- Finger grip for the screws that centre an electron gun on its column. Each microscope has four, so 400 are needed a year.
- Datum: the outer end of the screw, on its axis. The screw is a plain 6 mm bar there, and the grip stays on it for good.
- Towards the column, a painted shield begins 41 mm from the datum.
- Outwards, the corner of a sheet-metal housing passes 13.7 mm from the axis of the two rear screws, about 20 mm beyond the datum.
- Air holds the gun's head on its sliding face with 0.1 N/mm² × π/4 × 41² = 132 N. With friction of 0.3, a screw pushes 40 N, which takes about 0.2 × 40 × 6 = 48 N·mm at the grip.
- It is turned in small steps, by feel, in a room at 18 to 25 °C. The gun at the screw's other end is baked at 150 °C once a year.

Four hundred small grips a year do not repay a mould, and powder printing gives the waisted, fluted shape without extra work. PA12 is tough enough for fingers.

- The grip is 24 mm across. That clears the housing's corner by 1.7 mm, and the torque needs only 48/12 = 4 N at the rim.
- Six flutes 1.25 mm deep let fingertips turn it in small steps.
- The blind hole is 6.16 mm across and 27 mm deep, with 0.08 mm a side for adhesive. Powder printing can leave such a hole 0.2 mm small, too tight for the bar, so it is reamed to size before gluing. The glue carries 48/(π × 6 × 27 × 3) = 0.03 MPa, so no cross screw is needed. The hole's end sets how far the grip goes on.
- The whole is 54 mm long and leaves over 12 mm to the column's shield. Between a 21 mm collar and the grip it narrows to a waist.

How warm the grip becomes during a bake is to be tested, as PA12 would soften near the gun's own temperature.

The part in CadQuery (millimetres):

```python
"""Aligning handle. The z axis is the screw's and points away from the column; the screw's outer end, the datum, is at z = 125."""

import cadquery as cq


def outline(points):
    """A sketch through corners (u, v) or rounded corners (u, v, radius)."""
    corners = [p[:2] for p in points]
    sketch = cq.Sketch().polygon(corners + corners[:1])
    for u, v, r in (p for p in points if len(p) == 3):
        sketch = sketch.reset().vertices(cq.selectors.NearestToPointSelector((u, v, 0))).fillet(r)
    return sketch.reset()


def turned(points):
    """A profile (r, z) revolved about the z axis."""
    return cq.Workplane("XZ").placeSketch(outline(points)).revolve(360, (0, 0, 0), (0, 1, 0))


def flutes(d, count, cutter, z0, z1, deep=0.5):
    return (
        cq.Workplane("XY", origin=(0, 0, z0))
        .polarArray((d + cutter - 2 * deep) / 2, 0, 360, count)
        .circle(cutter / 2)
        .extrude(z1 - z0)
    )


handle = turned([(3.08, 98), (7, 98), (11, 102, 2), (7.5, 111, 6), (12, 119, 8), (12, 152, 7), (0, 152), (0, 125), (3.08, 125)])
handle = handle.cut(flutes(24, 6, 5, 118, 152, 1.25))

result = handle
```
